- A gearmotor drives a worm through a flexible coupling. This part holds the motor on a flat aluminium plate.
- Datum: the plate's surface and the motor's front face.
- Motor shaft: parallel to the plate, 36 mm above it.
- Motor: gearhead 42 mm across, pilot 25 mm and 2 mm high, four M4 threads on a 35 mm circle at 45°.
- Plate: two M5 threads, 27 mm to either side of the shaft and 23 mm behind the motor's face.
- In front, a 25 mm coupling starts 7 mm from the motor's face.
- A cover leaves 75 mm above the plate.
- Torque: 2.6 N m at most, both ways; motor 0.55 kg.
- 200 a year.

With 2.6 N m spread over foot screws 54 mm apart, each sees about 48 N. Strength isn't the problem; getting the shaft in line is. A steel angle, laser-cut and bent once, is cheap, but a bend never lands exactly. So the motor's holes are drilled after bending, measured from the foot, which puts the shaft at 36 mm at the upright, whatever the bend did. The bend's angle still tilts the shaft: 1° off is 0.35 mm at its end, 20 mm out. So the bend is held to 90° ± 0.5°, and the flexible coupling takes what is left.

The 3.04 mm sheet clears the 2 mm pilot and leaves 4 mm before the coupling. The foot runs 32 mm back under the motor, where there is 15 mm of height. Its screws lie outside the gearhead's 42 mm, so a key reaches them with the motor in place. Width is 68 mm for those screws, and the upright is 58 mm high, just covering the gearhead. Inside bend radius is 3.2 mm. The bracket is zinc plated.

The part in CadQuery (millimetres):

```python
"""Motor bracket."""

import cadquery as cq

CLEAR = {2: 2.4, 3: 3.4, 4: 4.5, 5: 5.5, 6: 6.6, 8: 9.0, 10: 11.0}
WORM_Z = 36
MOTOR_PILOT_HOLE = 25.03
MOTOR_PCD = 35
MOTOR_HOLE = 4.5
BRACKET_T, BRACKET_R, BRACKET_W, BRACKET_H, BRACKET_FOOT, BRACKET_SCREW = 3.04, 3.2, 68, 58, 32, (27, 23)

side = (
    cq.Workplane("YZ")
    .moveTo(-BRACKET_FOOT, 0)
    .lineTo(-BRACKET_R, 0)
    .tangentArcPoint((BRACKET_T, BRACKET_R + BRACKET_T), relative=False)
    .lineTo(BRACKET_T, BRACKET_H)
    .lineTo(0, BRACKET_H)
    .lineTo(0, BRACKET_T + BRACKET_R)
    .tangentArcPoint((-BRACKET_R, BRACKET_T), relative=False)
    .lineTo(-BRACKET_FOOT, BRACKET_T)
    .close()
)

bracket = (
    side.extrude(BRACKET_W / 2, both=True)
    .copyWorkplane(cq.Workplane("XY"))
    .pushPoints([(way * BRACKET_SCREW[0], -BRACKET_SCREW[1]) for way in (1, -1)])
    .circle(CLEAR[5] / 2)
    .cutBlind(BRACKET_T)
    .copyWorkplane(cq.Workplane("XZ", origin=(0, 0, WORM_Z)))
    .circle(MOTOR_PILOT_HOLE / 2)
    .cutBlind(-BRACKET_T)
    .copyWorkplane(cq.Workplane("XZ", origin=(0, 0, WORM_Z)))
    .polarArray(MOTOR_PCD / 2, 45, 360, 4)
    .circle(MOTOR_HOLE / 2)
    .cutBlind(-BRACKET_T)
)

result = bracket
```
